A drone's left outer wing comes off for transport, and this is its first 290 mm. The datum is the leading edge at the panel's root, with x outboard, y aft and z up. The section runs straight from an MH 114 of 200 mm chord at 5 degrees toward an E193 of 100 mm at 0 degrees, whose leading edge is at y 0, z 36 at x 700. Its chord is down to about 159 mm at x 290, where the next segment locates on a 3 mm peg at 55% chord and an aileron begins behind 75%.

An 8 mm spar tube starts 6 mm out, on an axis from y 60, z 1 toward y 30, z 39 at x 700. A 10 mm joiner tube surrounds it as far as 75 mm out, and a 2 mm dowel, 12 long, must enter the joiner 68 mm out, from below and aft. The boom offers a tongue at y 31, z -1: 34 mm wide at its base, 14 long, 6 thick, with 45 degree flanks and an M3 thread 9.5 mm out, reached from below. A servo plug of 2.4 × 7.6 mm passes at 43% chord. The root sees 8.9 N m in a 3 g pull-up. Make five a year, as light as possible, for outdoor use.

Tube and joiner carry the bending, so the segment only has to hold its shape, grip them and stop the panel twisting. That allows a 0.5 mm ASA skin, printed upright on a 0.9 mm root rib, with webs at 13%, 55% and 74% of the chord and one on the spar.

The joiner's sleeve has 0.9 mm walls and runs past the joiner's end. A square guide with a pointed arch leads the dowel from the lower skin to the joiner, so that it can be pushed in blind before the glue sets.

The tongue's pocket copies its 45 degree flanks with 0.2 mm of play. They centre the panel as it slides home, and need no support in the printer. The M3 screw's head is sunk in a 6.4 mm well.

A 9 mm hole passes the servo plug. Two more holes lighten the root rib, and the outer end is closed only beside the aileron, where it would otherwise be open to the air.

CAD program (FreeCAD, mm):

```python
"""Inner wing left."""

import math
import FreeCAD as App
import Part
from FreeCAD import Vector

PLAY = 0.2  # printed bores over the tubes that are bonded in them, and the pocket over the boom's tongue
SLIP = 0.1  # the dowel's printed hole over the dowel
RIB = 0.9
M3_CLEAR = 3.4
STATIONS = (0, 1.25, 2.5, 5, 10, 20, 30, 40, 50, 60, 70, 80, 90, 95, 100)
MH114 = ((0, 1.6, 2.3, 3.4, 5.0, 7.0, 8.0, 8.2, 7.6, 6.6, 5.2, 3.6, 1.8, 0.9, 0),
         (0, -1.7, -2.3, -3.2, -4.2, -4.9, -4.8, -4.2, -3.4, -2.5, -1.6, -0.9, -0.4, -0.2, 0))  # underside
E193 = ((0, 1.7, 2.5, 3.7, 5.4, 7.2, 7.9, 7.7, 6.8, 5.5, 4.1, 2.7, 1.3, 0.65, 0),
        (0, -1.0, -1.4, -1.8, -2.1, -2.1, -1.8, -1.4, -1.0, -0.7, -0.4, -0.2, -0.1, -0.05, 0))
TRAILING_EDGE = 0.8  # blunt
UPPER, LOWER = 0, 1
BOOM_X = 285
BOOM = 30
PIN_D = 2
HALF_SPAN = 1000
CENTRE_SPAN = BOOM_X + BOOM // 2
SPAN = HALF_SPAN - CENTRE_SPAN
ROOT_RIB = (0, 0, 200, 5, MH114)  # y, z, chord, incidence, section
TIP_RIB = (0, 36, 100, 0, E193)
SPAR_AT = (60, 1)  # 30% of the chord
SPAR_TIP = (30, 39)
SPAR_D = 8
WING_SKIN = 0.5
END = 290  # the aileron starts here
HINGE_LINE = 75
NOSE_WEB = 13
LEAD_WAY = 43
MID_WEB = 55
LEAD_HOLE = 9  # passes a servo plug
PEG_D, PEG_LENGTH = 3, 4  # clocks each segment on the next
JOINER_D = 10
JOINER_LEG = 75
JOINER_PIN_AT, JOINER_PIN, JOINER_PIN_BOSS = 68, 12, 4.4  # a dowel clocks the joiner's bend in its panel
TONGUE_Y, TONGUE_Z, TONGUE_BASE, TONGUE_LENGTH, TONGUE_T = 31, -1, 34, 14, 6  # keeps an outer panel on
TONGUE_SCREW_X, TONGUE_SEAT = 9.5, 3
RIGHT = Vector(-1, 0, 0)
FAR = 2000  # for cuts through everything


def peg(at, way, d, length, to=None):
    """A cylinder from a point along a direction, or a cone that ends at the diameter `to`."""
    if to is None:
        return Part.makeCylinder(d / 2, length, at, way)
    return Part.makeCone(d / 2, to / 2, length, at, way)


def outline(*points):
    return Part.Face(Part.makePolygon([*points, points[0]]))


def cut_all(shape, tools):
    for tool in tools:
        shape = shape.cut(tool)
    return shape


def rib_point(rib, percent, side):
    y, z, chord, incidence, section = rib
    k = min(sum(station <= percent for station in STATIONS), len(STATIONS) - 1)
    low, high = section[side][k - 1:k + 1]
    ordinate = low + (high - low) * (percent - STATIONS[k - 1]) / (STATIONS[k] - STATIONS[k - 1])
    height = (ordinate * chord + (0.5 - side) * TRAILING_EDGE * percent) / 100
    turn = App.Rotation(Vector(1, 0, 0), -incidence)
    return Vector(0, y, z) + turn.multVec(Vector(0, percent * chord / 100, height))


def surface(x, percent, side):
    root, tip = rib_point(ROOT_RIB, percent, side), rib_point(TIP_RIB, percent, side)
    return root + (tip - root) * (x / SPAN) + Vector(x, 0, 0)


def camber(x, percent):
    return (surface(x, percent, UPPER) + surface(x, percent, LOWER)) * 0.5


def thickness(x, percent):
    return (surface(x, percent, UPPER) - surface(x, percent, LOWER)).Length


def aerofoil(x, wall=0):
    """The section at x, or its inside behind a wall."""
    ring = [(p, UPPER) for p in STATIONS[::-1]] + [(p, LOWER) for p in STATIONS[1:]]
    points = [surface(x, percent, side) for percent, side in ring]
    points[0].y = points[-1].y  # the trailing edge is upright
    knots = [math.sqrt(percent) * (side - 0.5) for percent, side in ring]
    if wall:
        inside = []
        for a, b, c in zip(points, points[1:], points[2:]):
            along = (c - a).normalize()
            inside.append(b + Vector(0, -along.z, along.y) * wall)
        points = inside
        knots = knots[1:-1]
    curve = Part.BSplineCurve()
    curve.interpolate(Points=points, Parameters=knots)
    return Part.Wire([curve.toShape(), Part.makeLine(points[-1], points[0])])


def skin(x0, x1, wall=0):
    return Part.makeLoft([aerofoil(x0, wall), aerofoil(x1, wall)], True, True)


def spar_point(x):
    root, tip = Vector(0, *SPAR_AT), Vector(SPAN, *SPAR_TIP)
    return root + (tip - root) * (x / SPAN)


def web(percent=None):
    """An upright wall along the span, on the spar or at a share of the chord."""
    a, b = (spar_point(x) if percent is None else camber(x, percent) for x in (-20, SPAN + 20))
    t = WING_SKIN / 2
    plan = outline(Vector(a.x, a.y - t, -60), Vector(b.x, b.y - t, -60),
                   Vector(b.x, b.y + t, -60), Vector(a.x, a.y + t, -60))
    return plan.extrude(Vector(0, 0, 120))


def tongue(x, gap=0):
    """Its flanks slope at 45 degrees: they centre the panel, and print unsupported."""
    half, length = TONGUE_BASE / 2 + 1.4 * gap, TONGUE_LENGTH + gap
    z = TONGUE_Z - TONGUE_T / 2 - gap
    plan = outline(Vector(x - 0.5, TONGUE_Y - half - 0.5, z), Vector(x + length, TONGUE_Y - half + length, z),
                   Vector(x + length, TONGUE_Y + half - length, z), Vector(x - 0.5, TONGUE_Y + half + 0.5, z))
    return plan.extrude(Vector(0, 0, TONGUE_T + 2 * gap))


way = (spar_point(SPAN) - spar_point(0)).normalize()
screw = Vector(TONGUE_SCREW_X, TONGUE_Y, TONGUE_Z - TONGUE_T / 2 - TONGUE_SEAT)

# Where the joiner's dowel meets the outer spar's axis, and its way to the outside of the joiner's bend
pin = spar_point(0) + way * JOINER_PIN_AT
pin_way = way.cross(way.cross(RIGHT)).normalize()
pin_side = pin_way.cross(way)

# leads the dowel from the lower skin to the joiner, on a pointed arch
half, arch = JOINER_PIN_BOSS / 2, JOINER_PIN - 1
guide = outline(*(pin + way * u + pin_way * v - pin_side * half for u, v in
                  ((half, 0), (half, 2 * arch), (-half - arch, 2 * arch), (-half, arch), (-half - arch, 0))))
guide = guide.extrude(pin_side * (2 * half))

# A boss at the segment's end, for a peg. It runs out in a cone, which prints unsupported.
boss = camber(END, MID_WEB) + way * 2
boss_end = boss - way * (PEG_LENGTH + 3)

# The room in the segment, parted by its webs and by the sleeve round the spar
hinge_web_y = camber(END, HINGE_LINE - 1).y
room = cut_all(skin(RIB, END + 1, WING_SKIN), [
    web(),
    web(NOSE_WEB),
    web(MID_WEB),
    web(HINGE_LINE - 1),
    peg(spar_point(-20), way, SPAR_D + PLAY + 2 * WING_SKIN, FAR + 20),
    peg(spar_point(-2), way, JOINER_D + PLAY + 2 * RIB, JOINER_LEG + 4),
    guide,
    tongue(0, PLAY + RIB),
    Part.makeBox(screw.x + 4.2, 8.4, TONGUE_Z + 30, Vector(0, screw.y - 4.2, -30)),
    Part.makeBox(FAR, FAR, 100, Vector(END - RIB, hinge_web_y, -50)),  # closed beside the aileron
    peg(boss, way * -1, PEG_D + 2.2, PEG_LENGTH + 3),
    peg(boss_end, way * -1, PEG_D + 2.2, 3, to=0.2),
])

wing = skin(0, END).cut(room)

# Peg
peg_at = camber(END, MID_WEB)
wing = wing.fuse(peg(peg_at - way, way, PEG_D, PEG_LENGTH + 0.5))
wing = wing.fuse(peg(peg_at + way * (PEG_LENGTH - 0.5), way, PEG_D, 0.5, to=PEG_D - 1))

lead_d = min(LEAD_HOLE, thickness(0, LEAD_WAY) - 3)
wing = cut_all(wing, [
    peg(spar_point(-20), way, SPAR_D + PLAY, FAR + 20),
    peg(spar_point(-2), way, JOINER_D + PLAY, JOINER_LEG + 2.2),
    peg(pin, pin_way, PIN_D + SLIP, 2 * JOINER_PIN),
    peg(camber(0, LEAD_WAY) - way, way, lead_d, RIB + 2),
    peg(camber(-1, 64), Vector(1, 0, 0), 10, RIB + 1.5),  # lightening
    peg(camber(-1, 80), Vector(1, 0, 0), 5, RIB + 1.5),
    tongue(0, PLAY),
    peg(screw, Vector(0, 0, 1), M3_CLEAR, TONGUE_SEAT + 1),
    peg(screw, Vector(0, 0, -1), 6.4, 20),
])

result = wing.removeSplitter()
Part.show(result)
```
